- Holds a sheet-steel cable tray down on its brackets, from outside, with one on each side at every bracket.
- Datum: the foot of the tray's outer wall, at the bracket's middle. The wall is 2 mm thick and 76 mm high.
- The bracket is 100 mm wide and has an M5 thread 21 mm out from the datum.
- A cable duct stands 35 mm out from the wall.
- Inside, a drag chain lies 11.5 mm from each wall and reaches 42 mm above the bracket. Its bend rises higher, and rolls along the tray past some of the clips.
- At one bracket two lengths of tray meet at the datum, 0.4 mm apart. The clip must hold both.
- The tray's earth bond passes through it.
- Load: about 50 N along the tray, shared by all clips.
- 800 a year.

An angle does this with a single bend. I cut it from 3 mm DC01 and bend it to a 3 mm inner radius.

The foot reaches 31 mm out, which leaves 4 mm to the duct. Its 5.5 mm hole is over the bracket's thread, where a key comes straight down past the tray. The upright is 62 mm high and has two holes 48 mm up. Nuts inside the tray then sit just above the chain's 42 mm. The chain's bend still rises past them, so the screws are M5 x 12 and no longer: their ends stand 7 mm in from the wall, which leaves 4.5 mm to the chain.

Those holes are 13 mm to each side of the middle, so at the joint each length of tray gets its own screw. A width of 50 mm leaves 9 mm of sheet outside them. The clip is powder-coated, but the screws' seats are masked and stay bare, or the earth bond would be broken.

The model, in build123d:

```python
"""Tray clip."""

from collections import namedtuple
from build123d import *

DOWN = (0, 0, -1)
FRONT = (0, -1, 0)
CLEARANCE = {3: 3.4, 4: 4.5, 5: 5.5, 6: 6.6, 8: 9, 10: 11}
Holes = namedtuple("Holes", "kind d depth way spots through sink pitch reach", defaults=[None])


def drilled(d, depth, way, spots, sink=None):
    return Holes("drill", d, depth, way, list(spots), True, sink, None)


def cleared(m, depth, way, spots):
    return drilled(CLEARANCE[m], depth, way, spots)


def pilot(h):
    """The drill that goes before the tap or reamer: its diameter and depth."""
    if h.kind == "tap":
        return round(h.d - h.pitch + 0.01, 1), h.reach or h.depth + (0 if h.through else 3 * h.pitch)
    return (h.d - 0.2, h.depth + (0 if h.through else 1.5)) if h.kind == "ream" else (h.d, h.depth)


def row(pitch, count, middle=0):
    return [middle + (k - (count - 1) / 2) * pitch for k in range(count)]


CLIP_SCREWS = row(26, 2)
CLIP_W, CLIP_T, CLIP_FOOT, CLIP_H, CLIP_HOLE_OUT, CLIP_HOLE_UP = 50, 3, 31, 62, 21, 48
CLIP_FIXING = [cleared(5, CLIP_T, DOWN, [(0, CLIP_HOLE_OUT, CLIP_T)]), cleared(5, CLIP_T, FRONT, [(x, CLIP_T, CLIP_HOLE_UP) for x in CLIP_SCREWS])]


def facing(point, way, across=None):
    """The place at point whose z runs along way."""
    return Plane(origin=point, x_dir=across, z_dir=way).location


def turned(profile):
    """A body of revolution about z, from (radius, z) corners."""
    with BuildPart() as body:
        with BuildSketch(Plane.XZ):
            Polygon(*profile, align=None)
        revolve(axis=Axis.Z)
    return body.part


def sink(*sets):
    """Cuts sets of holes into the piece that is being built."""
    for h in sets:
        drill, deep = pilot(h)
        profile = [(0, 0), (h.d / 2, 0), (h.d / 2, h.depth)] + [(drill / 2, h.depth), (drill / 2, deep)] * (not h.through) + [(0, deep)]
        if h.sink:
            wide, low = h.sink
            profile[1:2] = [(wide / 2, 0), (wide / 2, low), (h.d / 2, low)] if low else [(wide / 2, 0), (h.d / 2, (wide - h.d) / 2)]
        tool = turned(profile)
        add([facing(spot, h.way) * tool for spot in h.spots], mode=Mode.SUBTRACT)


def folded(corners, thickness, radius):
    """The section of a bent sheet, from the corners of its middle line and its inner radius."""
    with BuildSketch() as section:
        with BuildLine():
            FilletPolyline(*corners, radius=radius + thickness / 2)
        trace(line_width=thickness)
    return section.sketch


with BuildPart() as clip:
    t = CLIP_T
    extrude(Plane.YZ * folded([(t / 2, CLIP_H), (t / 2, t / 2), (CLIP_FOOT, t / 2)], t, t), amount=CLIP_W / 2, both=True)
    sink(*CLIP_FIXING)

result = clip.part
```
